- 64,000 a year, eight in each air cylinder.
- Holds an end cap on the barrel and, on the same axis, offers an M6 thread for the customer's mounting bolt.
- Datum: the cap's outer face, depths inwards.
- Cap: a 10.5 mm counterbore, 23.3 mm deep, then a 6.6 mm hole to 27 mm.
- Barrel: starts at 27 mm, with 18 mm of full M6 thread in aluminium.
- Mounting: lies flat on the cap's face, so nothing may stand above it. Its M6 bolt needs thread down to 16 mm.
- Loads: 10 N m when tightened, 314 N from air at 10 bar, 5 kN outwards from the mounting bolt.
- A tool can reach it only from the outer end.
- Indoors, with splashes.

One axis has to serve two bolts, so I make the head long enough to hold a thread of its own. It is 10 mm in diameter and 23 mm long and ends 0.3 mm below the face.

The tool must enter where the mounting bolt does. A hexagon socket for a 6 mm key, 3.5 mm deep, lies in front of the M6 thread, which runs on to 16 mm from the head's end. The tap goes to 18.5 mm and the drill to 20 mm, which leaves a 3 mm floor above the shank.

The 20 mm shank passes 3.7 mm of cap and enters the barrel by 16.3 mm, a long grip for aluminium. The root radius of 0.25 mm still clears the 6.6 mm hole.

At this number cold heading forms head and socket quickly, and the shank's thread is rolled. Only the inner thread is cut. 23MnB4 is hardened to class 10.9 and zinc plated against splashes.

The part in build123d (millimetres):

```python
"""Cap screw. The head takes a hexagon key, and behind that the M6 bolt of an ISO 15552 mounting.

z = 0 is the underside of the head, 23.3 mm inside the cap's outer face; +z is outward.
"""

from build123d import *

MOUNT_DEPTH = 16
TAP_LEAD = 2.5  # pitches by which a tap's tip goes past the full thread
SCREW, SCREW_PITCH, SCREW_DRILL = 6, 1, 5
SHANK = 20
SHANK_ROOT = 0.25
HEAD, HEAD_EDGE, SCREW_KEY, SOCKET_MOUTH = 10, 0.2, 6.1, 7.5
HEAD_LENGTH, SCREW_SOCKET = 23, 3.5
HEAD_TAPPED, HEAD_DRILLED = MOUNT_DEPTH + TAP_LEAD * SCREW_PITCH, 20
BREAK = 0.3  # edge break
CUT = Mode.SUBTRACT


def disc(d, z0, z1, mode=Mode.ADD):
    """Adds or cuts a round step on the axis."""
    with Locations((0, 0, (z0 + z1) / 2)):
        Cylinder(d / 2, abs(z1 - z0), mode=mode)


def rims(piece, *places):
    """The round edges at the given (diameter, z)."""
    return [e for e in piece.edges().filter_by(GeomType.CIRCLE) for d, z in places if (e.arc_center - Vector(0, 0, z)).length + abs(2 * e.radius - d) < 1e-3]


with BuildPart() as screw:
    disc(HEAD, 0, HEAD_LENGTH)
    disc(SCREW, -SHANK, 0)
    fillet(rims(screw, (SCREW, 0)), SHANK_ROOT)
    chamfer(rims(screw, (HEAD, HEAD_LENGTH), (HEAD, 0)), HEAD_EDGE)
    chamfer(rims(screw, (SCREW, -SHANK)), 2 * BREAK)
    with BuildSketch(Plane.XY.offset(HEAD_LENGTH)):
        RegularPolygon(SCREW_KEY / 2, 6, major_radius=False)
    extrude(amount=-SCREW_SOCKET, mode=CUT)
    with Locations((0, 0, HEAD_LENGTH)):
        CounterSinkHole(SCREW / 2, SOCKET_MOUTH / 2, HEAD_TAPPED, 90)
        Hole(SCREW_DRILL / 2, HEAD_DRILLED)

result = screw.part
```
